A robot's wrist rolls about the forearm's axis. This hollow shaft carries the wrist, and all its cables run through the middle.

Lengths are in mm from the face that meets the wrist:

- Wrist: 110 H7 recess, 7 deep; sixteen M10 screws on a 184 circle, from the wrist's side.
- Seal sleeve, 154 bore, from 22 to 42.
- Tapered roller bearings: 120 bore from 45 to 83, and 110 bore from 313.5 to 351.5. A 0.5 shim between the second and the gear wheel sets them both.
- Gear wheel: 105 bore from 352 to 422, with a 28 mm wide key.
- Shaft nut M100 × 2 from 422 to 440.
- Seal sleeve, 84 bore, from 444 to 464. The space ends at 470.
- Cables: two bundles, 17 and 12 across, which twist 300° each way.
- Peak bending 9.3 kNm at the front bearing; peak torque 2.8 kNm.
- 400 a year.

The parts on this shaft slide on from the rear, so its diameters step down from the flange: 154, 120, 110, 105, then the M100 thread and the 84 mm sleeve seat.

A 70 mm bore gives the cables room to twist. Its rear mouth is flared, and its front edge, at the end of the spigot, is rounded to 3 mm, because the cables would chafe on a sharp corner there as they twist. The weakest place under bending is the 113 mm waist behind the front bearing. Its section modulus is 121 cm³, so the full 9.3 kNm gives 77 MPa, which is modest for ductile iron.

A flange of 208 mm diameter on one end makes bar stock wasteful. The tube is cast upright around a core and then turned. The flange is 22 mm thick and tapped for the wrist's screws, and a 6 mm spigot centres the wrist.

The wheel is shrunk on, and the key backs it up. Five seats are ground: two for bearings, two for sleeves and one for the wheel. Iron is a poor partner for a seal lip, so the seals run on hardened sleeves.

The part in FreeCAD (millimetres):

```python
"""Arm tube, along z, which points to the rear. The face that meets the wrist is at z = -347."""

import math
import FreeCAD as App
import Part
from FreeCAD import Vector

X, Z = Vector(1, 0, 0), Vector(0, 0, 1)
FOREARM = 887  # axis 3 to the wrist centre
LEAD = 0.8  # lead-in of seats and spigots
PRESS = 0.05
SHRINK = 0.08


def polar(radius, angle):
    return radius * math.cos(math.radians(angle)), radius * math.sin(math.radians(angle))


def outline(corners):
    """A face in the xz plane through corners (x, z) or (x, z, radius); a negative radius is a chamfer."""
    points, bends, edges = [Vector(c[0], 0, c[1]) for c in corners], [], []
    for k, at in enumerate(points):
        size = corners[k][2] if len(corners[k]) > 2 else 0
        back, on = (points[k - 1] - at).normalize(), (points[(k + 1) % len(points)] - at).normalize()
        half = back.getAngle(on) / 2
        reach = size / math.tan(half) if size > 0 else -size
        crown = [at + (back + on).normalize() * (size / math.sin(half) - size)] if size > 0 else []
        bends.append([at + back * reach, *crown, at + on * reach])
    for before, bend in zip([bends[-1], *bends], bends):
        for run in ([before[-1], bend[0]], bend):
            if (run[-1] - run[0]).Length > 1e-6:
                edges.append((Part.Arc(*run) if len(run) == 3 else Part.LineSegment(*run)).toShape())
    return Part.Face(Part.Wire(edges))


def spun(corners):
    """Corners (radius, height) revolved about z."""
    return outline(corners).revolve(Vector(0, 0, 0), Z, 360)


def keyseat(shaft, z, wide, long, depth):
    """The cutter of a round-ended slot along z, for a key (DIN 6885 A), on the +x side of a shaft."""
    x, r, reach = shaft / 2 - depth, wide / 2, (long - wide) / 2
    low, high = z - reach, z + reach
    edges = [
        Part.LineSegment(Vector(x, r, low), Vector(x, r, high)),
        Part.Arc(Vector(x, r, high), Vector(x, 0, high + r), Vector(x, -r, high)),
        Part.LineSegment(Vector(x, -r, high), Vector(x, -r, low)),
        Part.Arc(Vector(x, -r, low), Vector(x, 0, low - r), Vector(x, r, low)),
    ]
    return Part.Face(Part.Wire([e.toShape() for e in edges])).extrude(X * (depth + 0.5))


BEARING_32022_D = 110
BEARING_32024_D, BEARING_32024_WIDE = 120, 38
SLEEVE_T = 3
CAST_GAP = 4  # from all that turns to the cast floors and covers
FLOOR_4 = -172
HOUSING_REAR = -215
CASE_DEEP = FLOOR_4 - HOUSING_REAR
FRONT_BEARING_X = 92
CASE_DOME_H = 80
WRIST_FACE, WRIST_FLANGE_R, WRIST_SPIGOT = -712, 104, 110
TUBE_FACE, TUBE_FLANGE_T, TUBE_BORE = FLOOR_4 - FOREARM - WRIST_FACE, 22, 70
TUBE_END, TUBE_NUT_D = CASE_DEEP + CASE_DOME_H - 4, 100  # KMK 20, M100 x 2
TUBE_KEY_SHAFT = 105
TUBE_KEY = keyseat(TUBE_KEY_SHAFT, 39, 28, 63, 10)
TUBE_NUT_Z = 75
TUBE_SEATS = [*(d + PRESS - 2 * SLEEVE_T for d in (160, 90)), BEARING_32024_D + 0.02, BEARING_32022_D, TUBE_KEY_SHAFT + SHRINK]  # ground, for the sleeves, the cones and the wheel
WRIST_BOLTS_PCD, WRIST_BOLTS_COUNT, WRIST_BOLTS_M = 184, 16, 10

cone = FLOOR_4 - FRONT_BEARING_X - BEARING_32024_WIDE
back, nut, spigot, shoulder = TUBE_FACE + TUBE_FLANGE_T, TUBE_NUT_Z, WRIST_SPIGOT / 2 - 0.05, CAST_GAP + 1
nose, tail, front, rear, wheel = (d / 2 for d in TUBE_SEATS)
tube = spun([
    (TUBE_BORE / 2, TUBE_FACE - 6, 3),  # the first corner is rounded for the cables
    (spigot, TUBE_FACE - 6, -LEAD), (spigot, TUBE_FACE),
    (WRIST_FLANGE_R, TUBE_FACE, -1), (WRIST_FLANGE_R, back, -1), (nose, back),
    (nose, cone - 2, -LEAD), (71, cone - 2), (71, cone), (front, cone), (front, cone + 40),
    (rear + 1.5, cone + 50), (rear + 1.5, -41), (rear, -41), (rear, shoulder, -0.4),
    (wheel, shoulder), (wheel, nut - 1, -LEAD),
    (TUBE_NUT_D / 2 - 1.5, nut - 1), (TUBE_NUT_D / 2 - 1.5, nut + 3),
    (TUBE_NUT_D / 2, nut + 3), (TUBE_NUT_D / 2, nut + 22, -1.5),
    (tail, nut + 22), (tail, TUBE_END, -LEAD),
    (TUBE_BORE / 2 + 2, TUBE_END), (TUBE_BORE / 2, TUBE_END - 6),
])

# wrist screws, tapped through the flange
holes = []
for k in range(WRIST_BOLTS_COUNT):
    x, y = polar(WRIST_BOLTS_PCD / 2, 11.25 + 360 * k / WRIST_BOLTS_COUNT)
    holes.append(Part.makeCylinder(WRIST_BOLTS_M / 2, TUBE_FLANGE_T + 1, Vector(x, y, TUBE_FACE - 0.5)))

result = tube.cut([TUBE_KEY, *holes])
Part.show(result)
```
